- Covers the box where a robot's wrist motors plug in, and comes off alone when a fitter needs the plugs.
- The box is an open frame, 104 × 126 mm outside at its foot with 8 mm corners, and 1 mm smaller all round at the rim under the lid. Datum is its centre.
- Holes for M5 screws run right through the frame at ±42 and ±53 mm.
- The lid bears on a 2 mm NBR gasket, which spacers at the screws hold at 1.6 mm.
- Weld spatter and splashes, IP54.
- The plugs carry 400 V. The frame is earthed by its own lead, but the lid has none. The spacers are stainless steel, 10 mm across.
- Nothing hangs on the lid. One per robot, so 300 a year.

A flat plate does this job, since the frame already gives the plugs their depth. It takes the 104 × 126 mm outline of the frame's foot, so it stands only 1 mm over the rim, and it has four 5.5 mm holes.

The thickness is the real choice. The gasket pushes back all the way round, but the screws hold only at the corners, up to 106 mm apart. The squeeze is just 0.4 mm, so a lid that bows loses the seal midway. I take 6 mm: bending stiffness goes with the cube, so a 3 mm lid would bow eight times as far. A splash test has to confirm the seal.

Aluminium 5052 keeps it light at that thickness. It is laser cut, tumbled to take off the sharp edges, and painted black.

Painted all over, the lid would have no sure path to earth, and a loose 400 V wire could make it live. So a 12 mm circle round each hole is masked from the paint on the lid's underside, and I ask the frame's designer to keep the same 12 mm bare on the rim. That is wider than the spacers, which have play on their screws and could else ride on the paint's edge, and the gasket covers the rest. The spacers then join the lid to the earthed frame. A continuity test on each robot has to confirm it.

The model, in CadQuery:

```python
"""Plug box lid."""

import cadquery as cq

CLEAR = {3: 3.4, 4: 4.5, 5: 5.5, 6: 6.6, 8: 9, 10: 11, 12: 13.5, 16: 17.5}


def corners(length, width):
    return [(a * length / 2, b * width / 2) for a, b in ((1, 1), (-1, 1), (-1, -1), (1, -1))]


SHEET = 6
PLUG_BOX = (104, 126, 45)
PLUG_BOX_HOLES = corners(84, 106)

BOX_LID_HOLES = [(x, y, CLEAR[5]) for x, y in PLUG_BOX_HOLES]  # on z = 0, a 12 mm circle round each stays free of paint, to earth the lid through its spacers

lid = (
    cq.Workplane("XY")
    .box(*PLUG_BOX[:2], SHEET, centered=(True, True, False))
    .edges("|Z")
    .fillet(8)
)
for x, y, d in BOX_LID_HOLES:
    lid = lid.cut(cq.Workplane("XY", origin=(x, y, -1)).circle(d / 2).extrude(SHEET + 2))

result = lid
```
